The rotor core of our ten-pole servo motor is a stack 62 mm long, in two rows of 31 mm. Each row carries ten flat-backed magnets, 18.6 wide and 4 thick at the crown. The second row must stand 3° from the first, to cancel cogging. I'd like one sheet for both rows.

Outside the magnets come a 0.3 mm band, a 0.6 mm air gap and the stator's 71 mm bore. Inside is a shaft seat 34.05 in diameter, with one keyway 6 wide whose floor lies 15 from the axis. The core is shrunk on and must carry 21.5 N m at peak, at up to 110 °C.

We build 20,000 motors a year.

Counting in from the stator, 35.5 - 0.6 - 0.3 - 4 puts the magnets' seats 30.6 mm from the axis. Ten flats there are 19.6 mm wide between their rounded corners, enough for an 18.6 mm magnet.

The stagger comes from the sheet itself. Its flats are turned 1.5° from the key tab, so a sheet turned over has them 1.5° the other way, and the two rows stand 3° apart. One die serves both.

The sheet is 0.5 mm M400-50A, stamped with bore and flats at one stroke so that they stay concentric. The bore is 34 mm, 0.05 under the shaft, and grips by its shrink fit. The tab is 5.8 mm wide, with 0.1 mm at each side and 0.5 mm over the keyway's floor, so it clocks the sheet without spoiling the fit. If the grip were lost, the tabs alone would bear about 1,320 N / 53 mm² = 25 MPa.

The part in build123d (millimetres):

```python
"""Rotor lamination."""

import math
from build123d import *

SHEET = 0.5
POLES = 10
STAGGER = 3
CORE_FLAT, CORE_BORE, CORE_TAB_W, CORE_TAB_R = 30.6, 34, 5.8, 15.5


def polar(radius, angle):
    return radius * math.cos(math.radians(angle)), radius * math.sin(math.radians(angle))


def circle_of(diameter, count, start=0):
    return [polar(diameter / 2, start + 360 * k / count) for k in range(count)]


def outline(points, plane=Plane.XY):
    """A face through (x, y) points; a third number rounds that corner."""
    with BuildSketch(mode=Mode.PRIVATE) as sketch:
        with BuildLine():
            Polyline(*[p[:2] for p in points], close=True)
        make_face()
        for radius in {p[2] for p in points if len(p) > 2}:
            spots = [p[:2] for p in points if p[2:] == (radius,)]
            fillet([v for v in sketch.vertices() if any(math.dist((v.X, v.Y), p) < 1e-4 for p in spots)], radius)
    face = sketch.sketch.face()
    return plane * (face if face.normal_at().Z > 0 else -face)


def core_points():
    """Ten flats, half the stagger off the key tab: the second row is the same sheet turned over."""
    return [(*p, 0.5) for p in circle_of(2 * CORE_FLAT / math.cos(math.pi / POLES), POLES, 180 / POLES + STAGGER / 2)]


def core_hole():
    with BuildSketch(mode=Mode.PRIVATE) as hole:
        Circle(CORE_BORE / 2)
        with Locations((CORE_TAB_R + CORE_TAB_W / 2, 0)):
            RectangleRounded(CORE_TAB_W, CORE_TAB_W, 0.4, mode=Mode.SUBTRACT)
    return hole.sketch


with BuildPart() as lamination:
    with BuildSketch():
        add(outline(core_points()))
        add(core_hole(), mode=Mode.SUBTRACT)
    extrude(amount=SHEET)

result = lamination.part
```
